The palm pushes on this lid to deliver a dose from a bottle-top pump; it also houses the piston's catch. Heights are from its underside.

- PC outer sleeve: top face 58 mm across, 0.4 mm ridge on a 56.3 mm circle; bore 54.8 mm, 3.3 mm deep. Joined for good.
- Spring: 20.9 mm inside, 23.7 mm outside, pushing up with 30 N; kept central.
- Piston rod: 17 mm, its shoulder meeting the underside. An 8.5 mm button rises to 8.8 mm.
- Catch: a slide 20.3 mm wide, base at 2.2 mm, rails up to 6.45 mm, moving 6 mm crosswise. A bump 4 mm wide and 2.2 mm long reaches 0.9 mm below its base; its inner face is 22.4 mm off the axis when shut, 16.4 mm when open. Both positions must hold.
- Inner sleeve's spring post: 12.4 mm below at the lowest position.
- 45 N push; 15,000 a year.

A lid that takes 45 N from a palm and guides a sliding catch needs stiffness and a smooth top. It is a PC moulding, 59 mm across, domed from 4.5 mm at the edge to 8.8 mm. PC also welds ultrasonically to the sleeve's ridge. A spigot 54.6 mm across and 3 mm deep centres the joint. Round the spigot the underside is flat, so that the ridge's tip has a face to melt against. A matching groove 0.4 mm deep on the 56.3 mm circle would swallow the whole ridge, and the weld couldn't be relied on to hold the lid against the spring.

A channel 20.6 mm wide crosses the lid, with its floor at 2.2 mm. A bridge 25 mm across covers the middle, its underside at 6.6 mm, and keeps the slide from lifting out. An 8.8 mm hole lets the rod's button through.

The channel's floor has a track for the bump: a 1 mm deep recess at each end of the 6 mm travel and a ridge between them. A square step ends the track on the open side.

Below, a collar 7 mm long and 20.5 mm across at its root centres the spring and stays clear of the post.

CAD program (build123d, mm):

```python
"""Lid."""

from math import radians, sqrt, tan
from build123d import *

DRAFT = 0.8
SLOPE = tan(radians(DRAFT))
PLAY = 0.3
FIT = 0.1
BUTTON_D = 8.5
SKIRT_D, SKIRT_H = 54.6, 3  # the lid's spigot
SPRING_D = 23.7
SPRING_WIRE = 1.4
LID_D, LID_EDGE, LID_H, LID_WALL = 59, 4.5, 8.8, 2
DOME_R = ((LID_D / 2) ** 2 + (LID_H - LID_EDGE) ** 2) / (2 * (LID_H - LID_EDGE))
CHANNEL_W, CHANNEL_FLOOR, BRIDGE_D, BRIDGE_Z = 20.6, 2.2, 25, 6.6
LOCK_TRAVEL = 6
PAD_RIBS = 7
BUMP_X = 22.4
BUMP_W = 4
BUMP_DEPTH = 0.9
DETENT = 0.55


def turn(profile, mode=Mode.ADD, plane=Plane.XZ):
    """Revolves (radius, height) points about the plane's y axis; a third number rounds that corner."""
    with BuildSketch(plane) as section:
        Polygon(*[point[:2] for point in profile], align=None)
        for r, z, corner in (point for point in profile if len(point) == 3):
            fillet(section.vertices().sort_by_distance((r, z))[0], corner)
    return revolve(section.sketch, Axis(plane.origin, plane.y_dir), mode=mode)


def dome(r, below=0, sink=0):
    """The point of the lid's dome at radius r, or of a face under it that sinks further toward the middle."""
    return r, LID_H - DOME_R + sqrt(DOME_R**2 - r**2) - below - sink * (LID_D / 2 - r)


def domed(r0, r1, floor, below, sink=0, grooves=0):
    """A ring from r0 to r1 with drafted sides, its top following the lid's dome; grooves is the depth of its grip grooves."""
    inner, middle, outer = (dome(r, below, sink) for r in (r0, (r0 + r1) / 2, r1))
    lean = SLOPE * (inner[1] - floor)
    with BuildSketch(Plane.XZ) as section:
        with BuildLine():
            ThreePointArc(inner, middle, outer)
            Polyline(outer, (r1 + lean, floor), (max(r0 - lean, 0), floor), inner)
        make_face()
        for k in range(PAD_RIBS if grooves else 0):
            x, z = dome(LID_D / 2 - 2.3 - 1.3 * k, below + grooves, sink)
            Polygon((x - 0.1, z), (x + 0.1, z), (x + 0.55, z + 1.1), (x - 0.55, z + 1.1), align=None, mode=Mode.SUBTRACT)
    return revolve(section.sketch, Axis.Z, mode=Mode.PRIVATE)


r, skirt, collar = LID_D / 2, SKIRT_D / 2 - LID_WALL, SPRING_D / 2 - SPRING_WIRE - 0.2
with BuildPart() as hollow:
    add(domed(0, skirt - 0.1, -1, LID_WALL))
    with BuildSketch(Plane.XY.offset(-1)):
        Rectangle(LID_D, CHANNEL_W + 2 * LID_WALL - 0.4)
    extrude(amount=LID_H, taper=-DRAFT, mode=Mode.SUBTRACT)
with BuildPart() as channel:
    with BuildSketch(Plane.XY.offset(CHANNEL_FLOOR)):
        Rectangle(LID_D + 2, CHANNEL_W)
    extrude(amount=LID_H, taper=-DRAFT)
    turn([(0, BRIDGE_Z), (BRIDGE_D / 2, BRIDGE_Z), (BRIDGE_D / 2, LID_H + 4), (0, LID_H + 4)], Mode.SUBTRACT)
with BuildPart() as lid:
    add(domed(0, r, 0, 0))
    turn([(skirt + 0.05, 1), (skirt + 0.1, -SKIRT_H), (SKIRT_D / 2 - FIT / 2, -SKIRT_H), (SKIRT_D / 2, 0), (SKIRT_D / 2, 1)])  # the spigot; the face round it stays flat, for the sleeve's ridge to melt against
    turn([(collar - 1.45, 1), (collar - 1.35, -7), (collar - 0.15, -7), (collar, 1)])  # centres the spring
    add(hollow, mode=Mode.SUBTRACT)
    add(channel, mode=Mode.SUBTRACT)
    Cylinder(BUTTON_D / 2 + 0.15, 3 * LID_H, mode=Mode.SUBTRACT)
    x, deep, ridge = BUMP_X - LOCK_TRAVEL, -BUMP_DEPTH - FIT, DETENT - BUMP_DEPTH
    with BuildSketch(Plane.XZ.shift_origin((0, 0, CHANNEL_FLOOR))):  # the bump's track: a square stop, the open detent, a ridge, the shut detent
        Polygon((x, 0), (x, deep), (x + 1.4, deep), (x + 2.1, ridge), (BUMP_X - DETENT, ridge), (BUMP_X + FIT, deep), (BUMP_X + 1.6, deep), (BUMP_X + 2.6, 0), align=None)
    extrude(amount=BUMP_W / 2 + PLAY, both=True, mode=Mode.SUBTRACT)

result = lid.part
```
